One small motor drives two plastic worm wheels through this shaft, at 430 rpm with 0.09 N mm rated and 0.18 N mm peak. From the motor's face, its 0.51 mm shaft stands out 0.9 mm and has a flat; the wheels' centres are at 3.6 and 7.9 mm, each with 10 teeth of module 0.3, shifted outward by 0.3 module, and an axis 2.29 mm from the shaft's, at a reduction of 10:1 with a right-hand thread. The far end runs in a 0.70 mm bore that begins at 9.05 mm, the channel round the shaft is 2.2 mm across, the motor's gearhead must not take a press force, and 40 are made a year.

Two wheels on one motor call for two threads in line, so I turn both on one aluminium shaft, 9.7 mm long. Each thread is 2.2 mm long, centred on its wheel. Both follow one single-start helix with a lead of 0.94 mm, which gives 10:1 on ten teeth.

The pitch diameter is 1.4 mm and the outside 2.0 mm, which leaves 0.1 mm all round in the channel. The core is 0.65 mm. At peak torque its shear is 16 × 0.18 / (π × 0.65³) = 3.3 MPa, which is little for this alloy.

The core continues as a nose 0.8 mm long, with 0.05 mm of play in the bearing. The 1.2 mm hub has a 0.55 mm bore and slips on without force. Epoxy in a 0.4 mm cross hole over the shaft's flat keys it.

The model, in CadQuery:

```python
"""Walking worm."""

import math
import cadquery as cq

LEAD_IN = 0.08
MOTOR_SHAFT_LENGTH = 0.9
MOTOR_STAND_OFF = 0.1
HUB_BORE = 0.55
KEY_HOLE_D = 0.4
KEY_HOLE_Z = 0.65
MODULE = 0.3
PRESSURE_ANGLE = 20
WORM_PITCH_D = 1.4
WORM_LENGTH = 2.2
WORM_HUB_D = 1.2
WORM_RELIEF = 0.7
WORM_NOSE = 0.8
WORM_D, WORM_ROOT_D, WORM_LEAD = WORM_PITCH_D + 2 * MODULE, WORM_PITCH_D - 2.5 * MODULE, math.pi * MODULE
WALK_MOTOR_X = 17.6
FRONT_HIP, MIDDLE_HIP = (9.7, 2.9, 22, 74, 14), (14, 4.1, -52, 127, 33)


def motor_hub(d, end):
    """It is bonded on the motor's shaft with epoxy, in line in a V-block, and stands clear of the motor's face at z = 0."""
    bore = cq.Workplane("XY").circle(HUB_BORE / 2).extrude(MOTOR_SHAFT_LENGTH)
    key_hole = cq.Workplane("YZ", origin=(0, 0, KEY_HOLE_Z)).circle(KEY_HOLE_D / 2).extrude(d)
    return (
        cq.Workplane("XY", origin=(0, 0, MOTOR_STAND_OFF))
        .circle(d / 2)
        .extrude(end - MOTOR_STAND_OFF)
        .cut(bore)
        .cut(key_hole)
    )


def worm_groove():
    """One turn of the groove, bounded by the helices of its profile's corners."""
    r, slope = WORM_PITCH_D / 2, math.tan(math.radians(PRESSURE_ANGLE))
    corners = [
        (r + rise * MODULE, way * (WORM_LEAD / 4 + rise * MODULE * slope))
        for rise, way in ((-1.3, -1), (1.3, -1), (1.3, 1), (-1.3, 1))
    ]
    helices = [
        cq.Wire.makeHelix(WORM_LEAD, WORM_LEAD, x, center=cq.Vector(0, 0, z)).Edges()[0]
        for x, z in corners
    ]
    sides = [cq.Face.makeRuledSurface(helices[i - 1], helices[i]) for i in range(len(helices))]
    ends = [
        cq.Face.makeFromWires(cq.Wire.makePolygon([cq.Vector(x, 0, z + rise) for x, z in corners], close=True))
        for rise in (0, WORM_LEAD)
    ]
    return cq.Workplane(obj=cq.Solid.makeSolid(cq.Shell.makeShell(sides + ends)))


def worm_shaft(*centres):
    """Along z from the motor's face: a hub, a right-hand thread about each centre, and a nose. All threads lie on one helix, whose groove passes +x at z = 0."""
    groove = worm_groove()
    worm = (
        cq.Workplane("XY", origin=(0, 0, MOTOR_SHAFT_LENGTH))
        .circle(WORM_ROOT_D / 2)
        .extrude(max(centres) + WORM_LENGTH / 2 + WORM_NOSE - MOTOR_SHAFT_LENGTH)
        .faces(">Z")
        .edges()
        .chamfer(LEAD_IN)
    )
    for z in centres:
        thread = (
            cq.Workplane("XY", origin=(0, 0, z))
            .cylinder(WORM_LENGTH, WORM_D / 2)
            .rotate((0, 0, 0), (0, 0, 1), 90)
        )
        first = math.floor((z - WORM_LENGTH / 2) / WORM_LEAD) - 1
        last = math.ceil((z + WORM_LENGTH / 2) / WORM_LEAD)
        for k in range(first, last + 1):
            thread = thread.cut(groove.translate((0, 0, k * WORM_LEAD)))
        worm = worm.union(thread)
    return worm.union(motor_hub(WORM_HUB_D, min(centres) - WORM_LENGTH / 2 - WORM_RELIEF))


result = worm_shaft(WALK_MOTOR_X - MIDDLE_HIP[0], WALK_MOTOR_X - FRONT_HIP[0])
```
